- Carries four robot fingers side by side, and the drives that spread three of them.
- Datum: x across the palm, z up from the wrist end, y toward the back; the palm frame's face is y = 0.
- Finger axles run along y at (x, z) = (−30, 121.5), (−11, 126.5), (8, 131.5), (27, 126.5). The third is fixed; the others turn outward from zero, where they need a stop. Behind y = 0.2 each finger's base is 12 mm wide.
- Axle journals are 10 mm, in bushes 12 mm outside and 2.5 mm long. They are sleeves on an 8 mm axle that has two flats 6.46 mm apart; the rear one has a flange 11.8 mm across and 0.7 mm thick, from y = 0.2 forward, with 0.05 mm of play. Each turning axle has a worm sector 4.2 mm wide, hub radius 5 mm, centred at y = −6.
- Worms stand along z at x = −21, −2 and 18, y = −6. Each runs between two bushes 7 mm outside and 2.5 mm long, whose thrust faces lie 4.3 mm above and below the finger's axle. Gearheads screw in from below by M8 × 0.5, shoulder 10.6 mm under the axle; the motors are 12 mm across.
- Frame threads: M2.5 at (−32, 111), (8, 111), (29, 111); 2 mm dowels at (−11.5, 111), (8, 105.5).
- Palm shell: inner face near y = −14; its M2 screws pass at (−33, 101.5), (32.6, 101.5).
- Each finger tilts its axle with up to 5.2 N·m; worm thrust 250 N.
- 2,000 a year.

The tilting load sets the thickness. At 11.5 mm, with one bush flush in front and the other sunk 0.55 mm behind for the axle's flange, the bush centres are 8.45 mm apart, so 5.2 N·m puts 615 N on each, or 25 MPa. I mill the bar from 7075 in one piece, so that each pair of bushes can be reamed in line.

Slots 4.6 mm wide, open at the top, let a sector drop in before its axle arrives; their floor cradles the hub meanwhile. The worm bores come from below, and the outline steps back round each motor, with tabs beside them for the frame's screws and dowels.

The fixed finger needs no bushes. A 4.2 mm web stays in its bore, as thick as a sector, and is broached with two flats 6.5 mm apart, so the same axle clamps there. A lug 3.5 mm high beside each turning finger's base stops it at zero spread, where the controller finds its reference.

CAD program (CadQuery, mm):

```python
"""Knuckle bar. Carries the four fingers and the three spread drives; the middle finger is clamped on a web in place of a sector"""

from math import copysign, sin, tan
import cadquery as cq

PIN = 2
RUN = 0.03
LEAD_IN = 0.3
PITCH = {1.6: 0.35, 2: 0.4, 2.5: 0.45, 3: 0.5, 8: 0.5, 10: 0.5}
CLEAR = {1.6: 1.8, 2: 2.4, 2.5: 2.9, 3: 3.4}
MODULE = 0.5
WORM_D = 6
WORM_BUSH = (7, 2.5)
WORM_SHOULDER = 4.3
WORM_END = WORM_SHOULDER + WORM_BUSH[1]
MOTOR_FACE = -10.6
HOUSING_TOP = 8.6
NOSE_TAP = -7.9
NOSE_DRILL = -7.4
SMALL_SEAT = (8, WORM_BUSH)
MOTOR_D = 12
SPREAD_TEETH = 24
SPREAD_CENTRES = (WORM_D + MODULE * SPREAD_TEETH) / 2
WHEEL_W = 4.2
SPREAD_HUB = 5
SHELL_SCREWS = [(-33, 101.5), (32.6, 101.5)]
KNUCKLE_PITCH, MIDDLE_X, MIDDLE_Z, KNUCKLE_DROP = 19, 8, 153.5, 5
FINGERS = {
    "little": dict(step=-2, spread_range=20),  # it spreads furthest
    "ring": dict(step=-1, spread_range=12.5),
    "middle": dict(step=0, spread_range=0),
    "index": dict(step=1, spread_range=12.5),
}
STUB_Z = -22
STUB_D = 8
STUB_FLATS = 6.5
SPINE = (0.2, 6.5)
SPINE_HALF = 6
BAR_T, SPREAD_Y, BAR_EYE = 11.5, -6, 8.2
JOURNAL = 10
SPREAD_BUSH = (12, 2.5)
BAR_SHOULDER = 10.6
SLEEVE_FLANGE = 0.7
FLOAT = 0.05
SECTOR_FACES = (SPREAD_Y + WHEEL_W / 2, SPREAD_Y - WHEEL_W / 2)
BUSH_FACE = SPINE[0] - SLEEVE_FLANGE - FLOAT
BAR_SLOTS, BAR_SLOT, BAR_SLOT_END = [(5.7, SPREAD_HUB + 0.1), (1, 6.4)], 2.3, 7.6  # outward reach and floor: the first cradles a sector's hub until its stub is in; half width; inward reach
BAR_LUG = (3.2, 4, 3.5)  # the spread's stop: width, start above the pivot, height
BAR_FOOT, BAR_TAB, BAR_MIDDLE_TAB = 98.5, 107, 102
BAR_SCREWS, BAR_DOWELS, BAR_SEAT = [(-32, 111), (8, 111), (29, 111)], [(-11.5, 111), (8, 105.5)], -4.5
BAR_COUNTERBORE = 5


def front(y):
    """The plane of front outlines (x, z) at y; it faces the palm."""
    return cq.Workplane("XZ", origin=(0, y, 0))


def behind(y):
    """The plane at y that faces the back; its points are (z, x)."""
    return cq.Workplane("ZX", origin=(0, y, 0))


def swapped(points):
    return [(z, x) for x, z in points]


def outline(corners, plane):
    """A polygon on the plane; each corner (u, v, r) is rounded."""
    arcs = []
    for before, corner, after in zip(corners[-1:] + corners[:-1], corners, corners[1:] + corners[:1]):
        at, r = cq.Vector(*corner[:2]), corner[2]
        a, b = ((cq.Vector(*p[:2]) - at).normalized() for p in (before, after))
        half = a.getAngle(b) / 2
        offsets = (a * (r / tan(half)), (a + b).normalized() * (r / sin(half) - r), b * (r / tan(half)))
        arcs.append([(at + v).toTuple()[:2] for v in offsets])
    wire = plane.moveTo(*arcs[-1][2])
    for start, mid, end in arcs:
        wire = wire.lineTo(*start).threePointArc(mid, end)
    return wire.close()


def stepped(steps, mouths):
    """Holes that go into the plane in steps of (diameter, depth), with a lead-in at the mouth."""
    d, depth = steps[0]
    points = [(0, 0), (d / 2 + LEAD_IN, 0), (d / 2, -LEAD_IN), (d / 2, -depth)]
    for d, deeper in steps[1:]:
        points += [(d / 2, -depth), (d / 2, -deeper)]
        depth = deeper
    points.append((0, -depth))
    tool = cq.Workplane("XZ").polyline(points).close().revolve(360, (0, 0, 0), (0, 1, 0)).val()
    return mouths.eachpoint(lambda place: tool.moved(place), True)


def worm_bore(place):
    """The gearhead's thread and the bushes' seat, for a worm at place."""
    x, y, z = place
    nose, bush = SMALL_SEAT[0], WORM_BUSH[0]
    steps = [(nose, NOSE_TAP), (nose - PITCH[nose], NOSE_DRILL), (bush, WORM_END - 0.5), (bush - 0.2, WORM_END)]
    mouth = cq.Workplane(cq.Plane(origin=(x, y, z + MOTOR_FACE), xDir=(1, 0, 0), normal=(0, 0, -1)))
    return stepped([(d, h - MOTOR_FACE) for d, h in steps], mouth)


def pivot_of(name):
    step = FINGERS[name]["step"]
    return MIDDLE_X + KNUCKLE_PITCH * step, MIDDLE_Z + STUB_Z - KNUCKLE_DROP * abs(step)


def outward(name):
    return copysign(1, FINGERS[name]["step"])


SPREADING = [name for name, finger in FINGERS.items() if finger["spread_range"]]
SPREAD_WORMS = [(pivot_of(name)[0] - outward(name) * SPREAD_CENTRES, SPREAD_Y, pivot_of(name)[1]) for name in SPREADING]


def bar_outline():
    """The knuckle bar from the palm: a tab at each end and between the motors, a step under each knuckle."""
    (x0, z0), (x1, z1), (x2, z2), (x3, z3) = map(pivot_of, FINGERS)
    eye, gap = BAR_EYE, MOTOR_D / 2 + 0.6
    corners = [(x0 - eye, BAR_FOOT, 3)]
    for worm, before, after in zip(SPREAD_WORMS, (BAR_FOOT, BAR_TAB, BAR_MIDDLE_TAB), (BAR_TAB, BAR_MIDDLE_TAB, BAR_FOOT)):
        x, _, z = worm
        corners += [(x - gap, before, 2), (x - gap, z + MOTOR_FACE, 1.6), (x + gap, z + MOTOR_FACE, 1.6), (x + gap, after, 2)]
    return corners + [(x3 + eye, BAR_FOOT, 3), (x3 + eye, z3 + HOUSING_TOP, eye), (x2 + 8, z3 + HOUSING_TOP, 3), (x2 + 4, z2 + eye, 3), (x2 - 4, z2 + eye, 3), (x2 - 8, z1 + HOUSING_TOP, 3),
                      (x1 - 4, z1 + HOUSING_TOP, 3), (x1 - 8, z0 + HOUSING_TOP, 3), (x0 - eye, z0 + HOUSING_TOP, eye)]


pivots, middle, (seat, length), (rear, fore) = [pivot_of(name) for name in SPREADING], [pivot_of("middle")], SPREAD_BUSH, SECTOR_FACES

bar = outline(bar_outline(), front(0)).extrude(BAR_T)
bar = bar.cut(stepped([(seat, length - BUSH_FACE), (BAR_SHOULDER, BAR_T)], behind(0).pushPoints(swapped(pivots))))
bar = bar.cut(stepped([(seat, length)], front(-BAR_T).pushPoints(pivots)))

for name, (x, z), worm in zip(SPREADING, pivots, SPREAD_WORMS):
    out, (lug, start, high) = outward(name), BAR_LUG
    stop = (
        front(high)
        .center(x - out * (SPINE_HALF + lug / 2), z + (start + HOUSING_TOP - 1) / 2)
        .rect(lug, HOUSING_TOP - 1 - start)
        .extrude(high)
        .edges("|Y")
        .fillet(0.5)
    )
    bar = bar.union(stop)
    for reach, floor in BAR_SLOTS:
        slot = (
            cq.Workplane("XY", origin=(x + out * (reach - BAR_SLOT_END) / 2, SPREAD_Y, z - floor))
            .rect(reach + BAR_SLOT_END, 2 * BAR_SLOT)
            .extrude(20)
            .edges("|Z")
            .fillet(1.3)
        )
        bar = bar.cut(slot)
    bar = bar.cut(worm_bore(worm))

bar = bar.cut(behind(0).pushPoints(swapped(middle)).circle(seat / 2).extrude(BUSH_FACE))
bar = bar.cut(stepped([(JOURNAL, BUSH_FACE - rear)], behind(BUSH_FACE).pushPoints(swapped(middle))))
bar = bar.cut(stepped([(JOURNAL, BAR_T + fore)], front(-BAR_T).pushPoints(middle)))

# Round, with a flat to each side
stub = (
    front(0).center(*middle[0]).circle(STUB_D / 2).extrude(BAR_T)
    .intersect(front(0).center(*middle[0]).rect(STUB_FLATS, 2 * STUB_D).extrude(BAR_T))
)
bar = bar.cut(stub)

bar = (
    bar.copyWorkplane(front(-BAR_T))
    .pushPoints(BAR_SCREWS)
    .cboreHole(CLEAR[2.5], BAR_COUNTERBORE, BAR_T + BAR_SEAT)
    .pushPoints(BAR_DOWELS)
    .hole(PIN + RUN)
    .pushPoints(SHELL_SCREWS)
    .hole(CLEAR[2])
)

result = bar
```
